Six weighted feelers swing on a fixed 20 mm shaft, ground to 19.9 mm, and a rod parallel to the shaft limits their travel. One of these parts at each end of the shaft holds the rod.

Requirements:
- Hold a 12 mm rod with its axis 59 mm from the shaft's axis, above it and 40° from upright.
- Keep that angle for good. The plate beside the part has a 5.2 mm hole, 22 mm from the shaft's axis on the line to the rod.
- When the feelers fall back together they bring about 0.15 J, shared by two of these parts.
- Shaft and rod must be secured lengthwise and be removable with a hexagon key.
- Dry, dusty hall. Eight a year.

Two round eyes joined by their tangents are all that this job needs, so the lever is one flat, laser-cut from 9.53 mm S235 and zinc-plated. The hub has a radius of 18 mm round the 20 mm bore, and the rod's eye 14 mm round a 12.1 mm bore. Both leave about 8 mm of wall, enough thread for an M5 set screw in the edge. One screw enters the hub from the side, the other comes through the tip.

A set screw alone could creep round the shaft under repeated knocks. A 5 mm dowel, pressed into a 4.98 mm hole 22 mm from the axis, therefore engages the neighbouring plate and fixes the angle. It leaves 9.5 mm of steel to the shaft bore. The bore for the shaft is reamed. So is the dowel's hole, since a laser can't hold a press fit.

CAD program (CadQuery, mm):

```python
"""Stop lever."""

from math import sqrt
import cadquery as cq

PLATE_T = 9.53
SHAFT_D = 20
ROD_D = 12
ROD_ARM = 59
LEVER_HUB_R, LEVER_EYE_R, LEVER_EYE_D = 18, 14, ROD_D + 0.1
DOWEL_D = 5
DOWEL_ARM = 22
DOWEL_SEAT_D = DOWEL_D - 0.02


def pear(r0, y1, r1):
    """Two circles on the Y axis, joined by their tangents."""
    s = (r0 - r1) / y1
    c = sqrt(1 - s * s)
    return (
        cq.Workplane("XY")
        .moveTo(r0 * c, r0 * s)
        .threePointArc((0, -r0), (-r0 * c, r0 * s))
        .lineTo(-r1 * c, y1 + r1 * s)
        .threePointArc((0, y1 + r1), (r1 * c, y1 + r1 * s))
        .close()
    )


lever = (
    pear(LEVER_HUB_R, ROD_ARM, LEVER_EYE_R)
    .extrude(PLATE_T)
    .faces(">Z")
    .workplane(origin=(0, 0, 0))
    .hole(SHAFT_D)
    .faces(">Z")
    .workplane(origin=(0, ROD_ARM, 0))
    .hole(LEVER_EYE_D)
    .faces(">Z")
    .workplane(origin=(0, DOWEL_ARM, 0))
    .hole(DOWEL_SEAT_D)
)

# Plain holes; threads stand at their major diameter.
hub_screw = (
    cq.Workplane("YZ", origin=(-LEVER_HUB_R, 0, PLATE_T / 2))
    .circle(5 / 2)
    .extrude(LEVER_HUB_R)
)
eye_screw = (
    cq.Workplane("XZ", origin=(0, ROD_ARM + LEVER_EYE_R, PLATE_T / 2))
    .circle(5 / 2)
    .extrude(LEVER_EYE_R)
)

result = lever.cut(hub_screw).cut(eye_screw)
```
